- Piston of a single-acting cylinder, bore 55 mm H8, with 20 MPa behind it: 47.5 kN.
- Datum: its rear face, which comes home against a flat ring on the rear cover.
- Rod: 30 mm, with a shoulder that seats 34 mm forward and an M16 × 1.5 end reaching 21 mm back from there.
- Stop tube round the rod: 32 mm inside, pressed in on a 39.09 mm end, chamfered to 38.09 mm at its face, against the same seat. It takes the full force at the end of the stroke.
- Return spring: 42.4 to 52 mm in diameter, bearing 40 mm forward.
- Bought seal: needs a groove 44 mm in diameter and 4.2 mm wide. Bought guide tape: 9.5 mm wide, 2.45 mm thick.
- Runs in oil. 30,000 a year.

I turn it from ductile iron bar. Grooves, seat and thread are cut in one chucking, so they run true to each other, and the back is faced in a second.

The body is 54.5 mm in diameter and 40 mm long. The guide tape sits in a groove with a 49.9 mm floor and measures 54.8 mm over its outside. It stands 0.15 mm proud, so tape and not iron touches the bore. The seal lies nearer the pressure, centred 10 mm from the rear face, with the tape at 25.

The front has a recess 39 mm across and 6 mm deep. It grips the stop tube and leaves a ring outside for the spring. At the end of the stroke the tube loads its seat with 47.5 kN on 335 mm², or 142 MPa.

The rod's thread is blind. About 5 mm of solid iron remains behind it, so oil can't leak through along the thread.

CAD program (OpenSCAD, mm):

```openscad
// Piston.

$fn = 96;
eps = 0.01;

BORE = 55;
PISTON_L = 40;
PISTON_SEAT = 34;
PISTON_RECESS = 39;
// floor radius, middle, width: ISO 7425-1, and ISO 10766 cut 0.05 deeper
SEAL_GROOVE = [22, 10, 4.2];
GUIDE_GROOVE = [24.95, 25, 9.7];
PISTON_R = BORE / 2 - 0.25;

// M16 x 1.5, tapped 23.5 deep in a drilled hole 26.5 deep
d = 16;
pitch = 1.5;
thread = 23.5;
depth = 26.5;
drill_r = (d - pitch) / 2;


// A solid about Z from its [radius, z] corners.
module turned(profile) {
    rotate_extrude() polygon(profile);
}


// The corners of a groove in a turned profile, with z rising.
function groove(r, size) =
    let (floor = size[0], middle = size[1], width = size[2])
    [
        [r, middle - width / 2],
        [floor, middle - width / 2],
        [floor, middle + width / 2],
        [r, middle + width / 2]
    ];


module piston_thread() {
    turned([
        [0, PISTON_SEAT + eps],
        [d / 2, PISTON_SEAT + eps],
        [d / 2, PISTON_SEAT - thread],
        [drill_r, PISTON_SEAT - thread],
        [drill_r, PISTON_SEAT - depth],
        [0, PISTON_SEAT - depth - drill_r * tan(20)]
    ]);
}


module piston() {
    r = PISTON_R;
    difference() {
        turned([
            [0, 0], [r - 1, 0], [r, 1],
            each groove(r, SEAL_GROOVE),
            each groove(r, GUIDE_GROOVE),
            [r, PISTON_L - 1], [r - 1, PISTON_L],
            [PISTON_RECESS / 2, PISTON_L], [PISTON_RECESS / 2, PISTON_SEAT], [0, PISTON_SEAT]
        ]);
        piston_thread();
    }
}


piston();
```
